Design the moving link between a ball-screw axis and the bridge it carries. Heights are from the axis's base, lengths from the link's middle. It rests at 36 mm on two guide blocks centred at ±45, each with M5 threads 8 deep on a 30 x 38 pattern. The screw, 16 mm thick, runs at height 58. Its nut has a body 28 in diameter and 47 long, a flange with four M5 holes at ±13.4 both ways, and pushes with 1.1 kN at peak. The link moves in a channel 59 wide and 72 high, under a fixed cover 50 wide that fills heights 88 to 94. The bridge part weighs up to 400 N and sits at 97, with M5 screws at ±50, 31.75 to either side, and two 4 mm dowels on a diagonal, at (25, 31.75) and (-25, -31.75). A sensor flag needs two M3 screws 9 apart on either flank, at height 80. 400 a year.

The load has to get round a fixed cover, so the section is a block with two wings. I mill it in one piece from 6061-T6, 180 long, because a joint between nut and bridge would add play.

The lower part is 56 wide and clears the channel by 1.5 each side. Above the walls it widens to 75, 2 mm over their tops. Its deck stops at 86, 2 under the cover, and the wings rise past the cover's edges with 1 mm to spare.

The nut sits in a bored 28 mm seat, 48 deep, and a 19 mm bore lets the screw through. The guide-block screws must pass on either side of it. At 19 from the middle their holes leave 2.25 of metal beside the nut's seat. M5 x 50 screws, sunk 6, reach 6 into the blocks.

The wings' tops hold the bridge's threads and two pressed dowels. Flag threads are cut in both flanks, so left and right are the same part.

The model, in CadQuery:

```python
"""Y carriage."""

import cadquery as cq

SIDES = (-1, 1)
PITCH = {3: 0.5, 5: 0.8}
CLEAR = {5: 5.5}
COUNTERBORE = {5: 9.5}
PRESS = -0.02
LEAD_IN = 0.5

FLOOR = 12
SIDE_WALL = 8
WING_HOLES, WING_DOWEL = (-50, 50), 25
FLAG_HOLES = (-4.5, 4.5)

width, wall_top, height, axis, cover = 75, 72, 94, 58, 50
carriage, blocks, screw = 180, (-45, 45), 16
block_h, block_holes, block_bolt = 24, (15, 19), 5
block_screw, grip = 50, 6
nut_d, nut_l, nut_holes, nut_bolt = 28, 47, (13.4, 13.4), 5

wing, deck, wing_v = height + 3, height - 8, width / 2 - 5.75
flag = (wall_top + 2 + deck) / 2
under, belly, slab = FLOOR + block_h, width / 2 - SIDE_WALL - 1.5, wall_top + 2
end = -carriage / 2


def four(a, b):
    return [(s * a, t * b) for s in SIDES for t in SIDES]


def tapped(part, face, points, size, depth):
    """Blind threads, with the tap drill three pitches deeper."""
    part = part.copyWorkplane(face).pushPoints(points).hole(size, depth)
    drill = round(size - PITCH[size], 1)
    return part.copyWorkplane(face).pushPoints(points).hole(drill, depth + 3 * PITCH[size])


half = [
    (belly, under),
    (belly, slab),
    (width / 2, slab),
    (width / 2, wing),
    (cover / 2 + 1, wing),
    (cover / 2 + 1, deck),
]
part = (
    cq.Workplane("YZ")
    .polyline(half + [(-v, w) for v, w in reversed(half)])
    .close()
    .extrude(carriage / 2, both=True)
)

# A bored H7 seat with its lead-in
nut_face = cq.Workplane(cq.Plane(origin=(end, 0, axis), xDir=(0, 1, 0), normal=(-1, 0, 0)))
part = part.copyWorkplane(nut_face).pushPoints([(0, 0)]).cboreHole(screw + 3, nut_d, nut_l + 1)
part = part.faces("<X").edges("%CIRCLE").chamfer(LEAD_IN)
part = tapped(part, nut_face, four(*nut_holes), nut_bolt, 13)

deck_face = cq.Workplane("XY", origin=(0, 0, deck))
part = (
    part.copyWorkplane(deck_face)
    .pushPoints([(u + a, b) for u in blocks for a, b in four(*block_holes)])
    .cboreHole(
        CLEAR[block_bolt],
        COUNTERBORE[block_bolt],
        deck - under + grip - block_screw,
    )
)

wing_face = cq.Workplane("XY", origin=(0, 0, wing))
part = tapped(part, wing_face, [(u, s * wing_v) for u in WING_HOLES for s in SIDES], 5, 12)
part = (
    part.copyWorkplane(wing_face)
    .pushPoints([(s * WING_DOWEL, t * wing_v) for s in SIDES for t in SIDES][0::3])
    .hole(4 + PRESS, 8)
)

for s in SIDES:
    flag_face = cq.Workplane(
        cq.Plane(origin=(0, s * width / 2, flag), xDir=(1, 0, 0), normal=(0, s, 0))
    )
    part = tapped(part, flag_face, [(u, 0) for u in FLAG_HOLES], 3, 8)

result = part
```
